Four thin leads, 5 mm in diameter, have to pass each wheel of a driverless vehicle along the side sill. They need a carrier that keeps them away from the moving parts.

Datum: the sill's upper inner edge, level with the wheel's steering axis.

- Two posts, flush with the edge, stand on the sill 239.6 mm to either side. Between them the sill's top is free for 25.4 mm outward from the edge; then a third post stands there.
- Springs of 64 mm diameter stand 265 mm to either side, with axes 45.8 mm inboard. They are let down past the carrier for service.
- The steering motor sweeps to 49 mm from the edge, at the carrier's height.
- The leads lie in two layers, within 12 mm of the edge and up to 18 mm above the sill's top.
- Grit and some water come off the wheel.
- 80 a year.

The sill and its posts already form one side of a trough, so the duct only has to add a floor and an inboard wall. That makes it an L with one bend: 36 mm flat, 22 mm upright, in 2.28 mm S235. It is laser-cut, folded, welded on and painted with the frame.

Of the flat, 16 mm laps onto the sill for the weld, 9 mm short of the third post. The other 20 mm reaches inboard, which leaves 29 mm to the sweep of the steering motor. The upright ends 4 mm above the top layer of leads, so they cannot slip over it toward the wheel.

The springs are 466 mm apart, face to face. A length of 440 mm leaves 13 mm at each end to let them down.

CAD program (build123d, mm):

```python
"""Sill duct. Carries the thin leads past a wheel; x = 0 is its edge on the sill."""

from build123d import *

THIN = 2.28
THIN_R = 2.5
DUCT_W = 36
DUCT_H = 22
DUCT_L = 440


def folded(line, t, r):
    """The section of a folded sheet whose outside follows line; every bend turns left, with the inside radius r."""
    points = [Vector(p) for p in line]
    normals = [Vector(a.Y - b.Y, b.X - a.X).normalized() for a, b in zip(points, points[1:])]
    inside = [p + (m + n) * (t / (1 + m.dot(n))) for p, m, n in zip(points, normals[:1] + normals, normals + normals[-1:])]
    with BuildSketch() as strip:
        with BuildLine():
            FilletPolyline(*points, radius=r + t)
            FilletPolyline(*inside, radius=r)
            Line(points[0], inside[0])
            Line(points[-1], inside[-1])
        make_face()
    return strip.sketch


with BuildPart() as duct:
    extrude(Plane.XZ * folded([(-DUCT_W, DUCT_H), (-DUCT_W, 0), (0, 0)], THIN, THIN_R), DUCT_L / 2, both=True)

result = duct.part
```
